A mapping rover carries its lidar above a stack of circuit boards. This part holds the lidar there. All positions are from the centre of the deck's top face, x to the right, y rearward.
- Lidar: 76 mm across, 190 g, centred, underside 81.5 mm up. Four M3 holes, 4.5 mm deep, on a 41 mm square.
- Deck: 5 mm thick and 150 mm wide. M3 screws, 10 mm long, come up through it at x ±68.75, y ±14. Holes 3.3 mm wide and 3 mm deep at x ±68.75, y -30 are free for locating. On the right, these and the screw holes are slots, 1.2 mm longer in x, which take up the scatter of a printed span.
- Keep clear: an adapter box out to x -64, 17.5 mm high; boards and the wires above them within x ±46, up to 45 mm high.
- Load: a hand leaning on the lidar with 50 N.
- Indoors, up to 35 °C, beside a warm computer. One is needed a year.

The boards fill the middle, so the load has to go out to the deck's edges: a bridge 145 mm wide, with its legs over the screw holes.

For a single piece I choose printed PETG, which stands the computer's warmth better than PLA. It prints roof down. Between upright legs and flat roof the sides slope at 45 degrees, so they need no support.

The 4 mm insert holes, two in each foot, leave 1.75 mm on either side in a 7.5 mm wall. The roof is 8 mm thick. Under 50 N each leg carries 25 N, about 48 mm outside the lidar's screws; that is 1,200 N mm and some 2 MPa.

Front and rear edges lean inward from a 76 mm deep foot. Near the top the rear edge flares out again to meet the lidar's rim. Two 3 mm pegs, 2.5 mm long, locate the feet before the screws go in.

CAD program (OpenSCAD, mm):

```openscad
// Arch. The bridge that carries the lidar. z = 0 is the deck.

$fn = 96;
eps = 0.01;

SIDES = [-1, 1];
M3_CLEAR = 3.4;
INSERT_WALL = 0.5;
INSERT_HOLE_DEPTH = 5.5;
PEG_D = 3;
PEG_CHAMFER = 0.5;
ARCH_SPAN = 145;
ARCH_H = 81.5;
ARCH_WALL = 7.5;
ARCH_ROOF = 8;
ARCH_KNEE = 36.5;
ARCH_TOP_W = 55;
ARCH_FOOT_DEPTH = 76;
ARCH_TOP_DEPTH = 58;
ARCH_KNEE_R = 8;
ARCH_TOP_R = 4;
ARCH_SCREW_X = (ARCH_SPAN - ARCH_WALL) / 2;
ARCH_SCREW_Y = 14;
// below the roof's top: where the rear edge turns outward, and where it ends upright
ARCH_FLARE = 9;
ARCH_FLARE_LAND = 2;
ARCH_PEG_Y = 30;
ARCH_PEG_H = 2.5;
LIDAR_D = 76;
LIDAR_HOLES = 41;

// The four corners of a rectangle about the origin.
function corners(size) = [for (j = SIDES, i = SIDES) [i * size[0] / 2, j * size[1] / 2]];

ARCH_SCREWS = corners([2 * ARCH_SCREW_X, 2 * ARCH_SCREW_Y]);
ARCH_PEGS = [for (i = SIDES) [i * ARCH_SCREW_X, -ARCH_PEG_Y]];

mitre = ARCH_WALL * tan(22.5);

module outer() {
    hull() {
        translate([-ARCH_SPAN / 2, 0])
            square([ARCH_SPAN, 1]);
        for (i = SIDES) {
            translate([i * (ARCH_SPAN / 2 - ARCH_KNEE_R), ARCH_KNEE - ARCH_KNEE_R * tan(22.5)])
                circle(ARCH_KNEE_R);
            translate([i * (ARCH_TOP_W / 2 - ARCH_TOP_R * tan(22.5)), ARCH_H - ARCH_TOP_R])
                circle(ARCH_TOP_R);
        }
    }
}

module inner() {
    roof_x = ARCH_TOP_W / 2 - mitre + ARCH_ROOF - ARCH_WALL;
    wall_x = ARCH_SPAN / 2 - ARCH_WALL;
    polygon([
        [wall_x, -eps],
        [wall_x, ARCH_KNEE - mitre],
        [roof_x, ARCH_H - ARCH_ROOF],
        [-roof_x, ARCH_H - ARCH_ROOF],
        [-wall_x, ARCH_KNEE - mitre],
        [-wall_x, -eps]
    ]);
}

module profile() {
    difference() {
        outer();
        inner();
    }
}

module side() {
    // At the rear the roof flares out to the lidar's rim
    waist = ARCH_TOP_DEPTH / 2 + (ARCH_FOOT_DEPTH - ARCH_TOP_DEPTH) / 2 * ARCH_FLARE / ARCH_H;
    polygon([
        [-ARCH_FOOT_DEPTH / 2, 0],
        [ARCH_FOOT_DEPTH / 2, 0],
        [waist, ARCH_H - ARCH_FLARE],
        [LIDAR_D / 2, ARCH_H - ARCH_FLARE_LAND],
        [LIDAR_D / 2, ARCH_H],
        [-ARCH_TOP_DEPTH / 2, ARCH_H]
    ]);
}

module peg() {
    rotate_extrude()
        polygon([
            [0, -ARCH_PEG_H],
            [PEG_D / 2 - PEG_CHAMFER, -ARCH_PEG_H],
            [PEG_D / 2, -ARCH_PEG_H + PEG_CHAMFER],
            [PEG_D / 2, 1],
            [0, 1]
        ]);
}

module arch() {
    difference() {
        intersection() {
            rotate([90, 0, 0])
                linear_extrude(2 * ARCH_FOOT_DEPTH, center = true)
                    profile();
            rotate([90, 0, 90])
                linear_extrude(2 * ARCH_SPAN, center = true)
                    side();
        }
        for (p = corners([LIDAR_HOLES, LIDAR_HOLES]))
            translate([p[0], p[1], ARCH_H - ARCH_ROOF - eps])
                cylinder(h = ARCH_ROOF + 2 * eps, d = M3_CLEAR);
        // Inserts and locating pegs in the feet
        for (p = ARCH_SCREWS)
            translate([p[0], p[1], -eps])
                cylinder(h = INSERT_HOLE_DEPTH + 1 + eps, r = 3 / 2 + INSERT_WALL);
    }
    for (p = ARCH_PEGS)
        translate(p)
            peg();
}

arch();
```
